The tool platform of a picking robot hangs on three pairs of rods, and each pair pulls on two balls that this part carries through an aluminium lug. From the lug's middle, the lug is 36 mm wide and rounded to 10 mm radius about the part's axis, and the ball centres lie 47 mm to each side, on studs with a 14 mm long M8 thread and a shoulder 15 mm from the ball. Each ball can bring 1.7 kN across the axis, reversing at every pick, and a pair can put 77 N m on the fit in the lug. The hall is dry but wiped down, and 600 are needed a year.

The balls fix the length: 94 - 2 x 15 = 64 mm between the studs' shoulders. The lug's 10 mm rounding limits the diameter, and 14 mm leaves 3 mm of aluminium round the bar.

At the lug's face each ball bends the bar with 1.7 kN x 29 mm = 49 N m. The M8 thread hollows the bar there, so the stress is about 210 MPa, reversing. Aluminium would tire at that; 42CrMo4 does not. The bar is turned and nickel-plated against wiping water.

Only the stretch inside the lug is enlarged, to 14.04 mm, for a press fit. The ends are 13.9 mm, so the bar slides in freely before the press begins. A 17 mm shoulder, 2 mm long, sinks into one face of the lug and stops the bar in the middle, which places both balls without measuring. A 1 mm fillet eases the step. Each end is threaded 17 mm deep, 3 mm more than the stud needs.

The part in build123d (millimetres):

```python
"""Platform bar."""

import math
from build123d import *

BALL_SPAN = 94
LEAD = 0.5  # lead-in chamfers
BAR_D = 14
SHOULDER_STEP = 3
SHOULDER_L = 2
SHOULDER_FILLET = 1
BAR_PRESS = 0.04
ENTRY_PLAY = 0.1
BALL_REACH = 15
STUD_THREAD_L = 14
LUG_W = 36
PITCH = {3: 0.5, 4: 0.7, 5: 0.8, 6: 1, 8: 1.25, 10: 1.5, 12: 1.75}
TAP_DRILL = {3: 2.5, 4: 3.3, 5: 4.2, 6: 5, 8: 6.8, 10: 8.5, 12: 10.2}


def tan(angle):
    return math.tan(math.radians(angle))


CROSS_L = BALL_SPAN - 2 * BALL_REACH


def near(vertices, *points):
    return [min(vertices, key=lambda v: math.hypot(v.X - x, v.Y - y)) for x, y in points]


def rounded(corners):
    """A face through corners (x, y) or (x, y, radius)."""
    with BuildSketch(mode=Mode.PRIVATE) as outline:
        with BuildLine():
            Polyline(*[c[:2] for c in corners], close=True)
        make_face()
        for corner in corners:
            if len(corner) > 2:
                fillet(near(outline.vertices(), corner[:2]), corner[2])
    return outline.sketch


def revolved(corners):
    """A body of revolution about z from its half section (radius, z[, corner radius])."""
    with BuildPart(mode=Mode.PRIVATE) as body:
        with BuildSketch(Plane.XZ):
            add(rounded(corners))
        revolve(axis=Axis.Z)
    return body.part


def drill_depth(d, thread):
    return thread + 3 * PITCH[d]


def tapped(d, thread):
    """A blind tapped hole down from z = 0."""
    r, depth = TAP_DRILL[d] / 2, drill_depth(d, thread)
    return revolved([(0, 0), (0, -depth - r * tan(31)), (r, -depth), (r, -thread), (d / 2, -thread), (d / 2, 0)])


def cut(shape, *places):
    with Locations(*places):
        add(shape, mode=Mode.SUBTRACT)


FLIP = Rot(180, 0, 0)


def bar_section(d, press, seat_w):
    """A ball carrier about its middle, with a shoulder that sinks into the +z face of the piece that it is pressed into."""
    r, free, step, half, face = (d + press) / 2, (d - ENTRY_PLAY) / 2, (d + SHOULDER_STEP) / 2, CROSS_L / 2, seat_w / 2
    return [(free - LEAD, -half), (free, LEAD - half), (free, -face - LEAD), (r, -face), (r, face - SHOULDER_L), (step - LEAD, face - SHOULDER_L),
            (step, face - SHOULDER_L + LEAD), (step, face), (free, face, SHOULDER_FILLET), (free, half - LEAD), (free - LEAD, half)]


d = BAR_D
press = BAR_PRESS
seat_w = LUG_W

with BuildPart() as bar:
    add(revolved([(0, -CROSS_L / 2), *bar_section(d, press, seat_w), (0, CROSS_L / 2)]))
    cut(tapped(8, STUD_THREAD_L + 3), Pos(0, 0, CROSS_L / 2), Pos(0, 0, -CROSS_L / 2) * FLIP)

result = bar.part
```
